The mast carries a pipetting head and a plate gripper, on separate lifts, along a gantry's cross rail; 150 are needed a year. Measured from the nozzle array's centre, with heights from the bench, it hangs on a runner (M5, 36 x 32 mm) at x -39, height 553, 90 mm back; three 15 mm lift rails, 180 long, sit 72 back at x -30, 30 and -165, centred at height 291, below a motor shelf at 420 to 430; on the same face, M5 end stops at x 43, height 201.6, and x -152, height 257.6, end the head's 110 mm and the gripper's 54 mm of descent, and M3 screws hold cable tie mounts at x -77 and -123, height 404, and x -47, height 518; a belt clamp (height 503) and chain bracket (553) fix at x -39; and covers have inner faces at x 84.5 and -195.5 (-190.5 below height 335), roof 490.5, floor 148.5 and one wall at x -92.5 to -90 below 185. Tips push up with 600 N at the array's centre, and the runner travels 306 mm each way between trough pillars 358 mm from mid-travel at height 511.

Both lifts and these covers refer to one plate. One milling set-up cuts the lift rails' threads and the outline that the covers follow; for the cover threads in its edges the plate is turned. It is 6061-T6, 18 mm thick, which fills the space between lift rails and runner.

Near the top the plate narrows to a 70 mm neck. At the end of travel its edge is 306 + 35 = 341 mm out and clears the trough's pillars by 12 mm; the full width would hit them. The neck is also the weakest section. At the lower runner screws, with their 10 mm counterbores taken out, bending gives 600 x 81 / (50 x 18² / 6) = 18 MPa, little for this alloy. The screw heads are sunk, so the chain bracket lies flat over them.

The outline follows the covers 0.2 mm inside their skins. They screw into its edges. A 22 mm slot from below, up to height 195, lets the gripper housing's wall pass between the two lifts.

The part in CadQuery (millimetres):

```python
"""Mast."""

import math
import cadquery as cq


def row(pitch, count=2, middle=0):
    return [middle + pitch * (k - (count - 1) / 2) for k in range(count)]


BRACKET_T = 2
NUT_L, PLATE = 18, 10
GRIPPER_X = -150
SLIDE_TOP, MAST_X, MAST_Y, MAST_TOP = 390, (-195.3, 84.3), (72, 90), 490.3
NECK_X, NECK_W, NECK_TOP = -39, 70, 575
LEG_X, LEG_Z = (-190.3, -96), 148.7  # the mast's leg closes the gripper housing at the rear
MAST_OUTLINE = [(-74, 156), (MAST_X[1], 156), (MAST_X[1], MAST_TOP), (NECK_X + NECK_W / 2, MAST_TOP), (NECK_X + NECK_W / 2, NECK_TOP), (NECK_X - NECK_W / 2, NECK_TOP),
                (NECK_X - NECK_W / 2, MAST_TOP), (MAST_X[0], MAST_TOP), (MAST_X[0], 352), (LEG_X[0], 335), (LEG_X[0], LEG_Z), (LEG_X[1], LEG_Z), (LEG_X[1], 195), (-74, 195)]
HEAD_DROP = 110
GRIPPER_DROP = 54
OVERRUN = 2
LIFT_RAIL_X = (-30, 30, -165)
RUNNER_Z = 346
SHELF_Z = SLIDE_TOP + PLATE + NUT_L + OVERRUN
COVER_WALL = 2.5
COVER_SCREW_Y = 78
RAILS = {15: (10, 40, 3.5, 6, 4.5)}  # width: height, pitch, hole, counterbore, its depth
RUNNERS = {20: (77.5, 44, 4.6, 30, 36, 32, 5, 6), 15: (58.8, 32, 4, 16, 25, 25, 3, 4)}  # length, width, gap, top, pitches, thread, depth
END_STOP = 10
TIE_ARM = 9
BELT_R = 9.15
BELT_T = 1.2
X_RAIL_Z = 553
X_BELT_Z = 519
CLAMP_T = 12
CLAMP_Z = X_BELT_Z - BELT_R - BELT_T - CLAMP_T / 2
LIFT_STOPS = [(x + 13, RUNNER_Z - drop - (RUNNERS[15][0] + END_STOP) / 2) for x, drop in zip(LIFT_RAIL_X[1:], (HEAD_DROP, GRIPPER_DROP))]
FEED_X = -56  # where the wires enter the head cover
MAST_TIES = [(-86 + TIE_ARM, 404), (-114 - TIE_ARM, 404), (FEED_X + TIE_ARM, 518)]
CLEARANCE, COUNTERBORE = {5: 5.5}, {5: 10}
SCREWS = {  # thread, length, grip
    "Lift rail screw": (3, 12, 5.5),
    "X runner screw": (5, 18, 12.8),
    "Clamp screw": (3, 30, 24),
    "Tow bracket screw": (4, 10, BRACKET_T),
    "End stop screw": (5, 16, END_STOP + 1),
    "Shelf screw": (5, 30, MAST_Y[1] - MAST_Y[0]),
    "Shell screw": (3, 8, COVER_WALL + 0.2),
    "Cover screw": (3, 8, COVER_WALL + 0.2),
    "Panel screw": (3, 8, COVER_WALL + 0.2),
    "Mount screw": (3, 6, 2),
}


def holes(plane, origin, points, d, depth):
    return cq.Workplane(plane, origin=origin).pushPoints(points).circle(d / 2).extrude(depth)


def tapped(screw, plane, origin, points, way=-1):
    """Blind thread holes, along the plane's normal (way=1) or against it (way=-1)."""
    d, length, grip = SCREWS[screw]
    return holes(plane, origin, points, d, way * math.ceil(length - grip + 0.6 * d))


FRONT, BACK = (0, MAST_Y[0], 0), (0, MAST_Y[1], 0)
RIGHT, LEFT, LEG_LEFT = (MAST_X[1], 0, 0), (MAST_X[0], 0, 0), (LEG_X[0], 0, 0)
TOP, BOTTOM = (0, 0, MAST_TOP), (0, 0, LEG_Z)

mast = (
    cq.Workplane("XZ", origin=BACK)
    .polyline(MAST_OUTLINE)
    .close()
    .extrude(MAST_Y[1] - MAST_Y[0])
)
mast = mast.edges("|Y").filter(lambda e: e.Center().z > 190).fillet(7)
mast = mast.edges("|Y").filter(lambda e: 155 < e.Center().z < 157).fillet(13)
mast = mast.edges("|Y").filter(lambda e: e.Center().z < 149).fillet(4)

# counterbored for the X runner
d, _, grip = SCREWS["X runner screw"]
runner_points = [(x, z) for x in row(RUNNERS[20][4], 2, NECK_X) for z in row(RUNNERS[20][5], 2, X_RAIL_Z)]
mast = mast.cut(holes("XZ", BACK, runner_points, CLEARANCE[d], grip))
mast = mast.cut(holes("XZ", (0, MAST_Y[1] - grip, 0), runner_points, COUNTERBORE[d], 6))

# clear through for the shelf
d, _, grip = SCREWS["Shelf screw"]
mast = mast.cut(holes("XZ", BACK, [(x, SHELF_Z + PLATE / 2) for x in (-177, -153, -60, 40)], CLEARANCE[d], grip))

# threads in the edges, for the covers
mast = (
    mast
    .cut(tapped("Cover screw", "YZ", RIGHT, [(COVER_SCREW_Y, z) for z in (275, 470)]))
    .cut(tapped("Cover screw", "XY", TOP, [(16, COVER_SCREW_Y)]))
    .cut(tapped("Shell screw", "XY", BOTTOM, [(GRIPPER_X + x, COVER_SCREW_Y) for x in (-29, 40)], way=1))
    .cut(tapped("Shell screw", "YZ", LEFT, [(COVER_SCREW_Y, 476)], way=1))
    .cut(tapped("Shell screw", "XY", TOP, [(GRIPPER_X + 50, COVER_SCREW_Y)]))
    .cut(tapped("Panel screw", "YZ", LEG_LEFT, [(COVER_SCREW_Y, z) for z in (185, 300)], way=1))
    .cut(tapped("Panel screw", "YZ", LEFT, [(COVER_SCREW_Y, 448)], way=1))
)

# threads in the front and back
rail_points = [(x, z) for x in LIFT_RAIL_X for z in row(RAILS[15][1], 5, RUNNER_Z - HEAD_DROP / 2)]
mast = (
    mast
    .cut(tapped("Lift rail screw", "XZ", FRONT, rail_points))
    .cut(tapped("Clamp screw", "XZ", BACK, [(x, CLAMP_Z) for x in row(8, 2, NECK_X)], way=1))
    .cut(tapped("Tow bracket screw", "XZ", FRONT, [(NECK_X, z) for z in row(12, 2, X_RAIL_Z)]))
    .cut(tapped("Mount screw", "XZ", FRONT, MAST_TIES))
    .cut(tapped("End stop screw", "XZ", FRONT, LIFT_STOPS))
)

result = mast
```
